On the 5 mm elbow pin of a haptic device, a flat-sided eye must be clamped midway between two ball bearings. The eye is 10 mm thick with flats 8.3 mm wide, and one side already rests on a 9.5 mm shoulder of the pin; this part fills the other side, from the eye's face, 5 mm from the middle, to the bearing's inner ring, 18 mm from the middle. That ring is 7.6 mm outside with a shield round it that must stay free, a nut on the pin presses the whole row together, and the yearly need is 20.

The gap from 5 to 18 mm sets the length at 13 mm. The rest is about what each end touches. At the eye the sleeve is 9.5 mm across, as wide as the shoulder opposite, so it spans the flat's 8.3 mm width and clamps it evenly. At the bearing a 45° bevel brings it down to 7.6 mm, so it presses on the inner ring alone and stays away from the shield.

The bore is 5.1 mm: it slides on easily, since the clamped end faces hold it and not the fit. Small chamfers at the bore keep burrs off the faces. It is turned from 303 stainless bar and faced to length. Square faces matter most here, because a tilted one would bend the pin as the nut is tightened.

The part in CadQuery (millimetres):

```python
"""Elbow sleeve. Z runs along the pin toward the bearing, from 0 at the eye's face, 5 mm from the middle."""

import cadquery as cq

LEAD_IN = 0.3
BOND = 0.02  # play for retaining compound: a press fit would pinch the small bearings
ELBOW_BEARING = (5, 13, 4, 15, 1, 7.6, 11.2)  # F695ZZ, 40 apart: 225 N, static rating 430 N
ELBOW_SEAT = ELBOW_BEARING[1] + BOND
SPACER_PLAY = 0.1  # on its shaft
CRANK_YOKE = (16, 42, 4, 8.5, 16.5, 16, ELBOW_SEAT)
ELBOW_SHOULDER = CRANK_YOKE[1] / 2 + ELBOW_BEARING[4] - ELBOW_BEARING[2]  # where a pin meets the inner ring
ELBOW_BODY, EYE_WIDTH = 9.5, 10  # the stud's eye is clamped between the pin's body and a sleeve

bore = ELBOW_BEARING[0] + SPACER_PLAY
length = ELBOW_SHOULDER - EYE_WIDTH / 2

# an end that bears with less than the full diameter is bevelled down to it
result = (
    cq.Workplane("XY")
    .circle(ELBOW_BODY / 2)
    .extrude(length)
    .faces(">Z")
    .chamfer((ELBOW_BODY - ELBOW_BEARING[5]) / 2)
    .faces(">Z")
    .workplane(origin=(0, 0, length))
    .hole(bore)
    .edges("%CIRCLE")
    .edges(cq.selectors.RadiusNthSelector(0))
    .chamfer(LEAD_IN)
)
```
